The battery in our toy quadcopter slides in from behind and has 0.5 mm of height to spare, so it rattles. Please design something to take up that play.

Measured from the battery's top face, the roof of a shallow pocket lies 1.3 mm above it. The pocket is 12.3 x 3.3 mm, with its long side across the sliding direction, and 0.8 mm deep. The battery weighs 9 g, is 19 mm wide, and is pulled out by a child for every charge, so it must still slide easily. Whatever you choose has to stay in the pocket when the battery is out. We build 100,000 toys a year, with one in each.

Light, steady pressure over a small gap is a job for soft foam. A moulded spring tongue would press harder on a soft battery and could mark it.

The pad is 12 x 3 mm, which leaves 0.15 mm all round in the pocket, and 2 mm thick when free. In the 1.3 mm gap it is squeezed by 0.7 mm, or 35 percent, so it still presses if the battery is slightly thin. It stands 1.2 mm out of the pocket, and the pocket's walls keep it from being dragged along as the battery slides.

It is cut from self-adhesive strip on a steel-rule die, and its own backing holds it in place. The corners are rounded to 0.5 mm.

The part in CadQuery (millimetres):

```python
"""Cell pad. Self-adhesive foam, drawn at its free thickness.

z = 0 is the face toward the battery, 0.7 mm below the battery's top before the foam is squeezed; the adhesive is on the upper face.
"""

import cadquery as cq

PAD_SIZE = (12, 3, 2)

result = (
    cq.Workplane("XY")
    .box(*PAD_SIZE, centered=(True, True, False))
    .edges("|Z")
    .fillet(0.5)
)
```
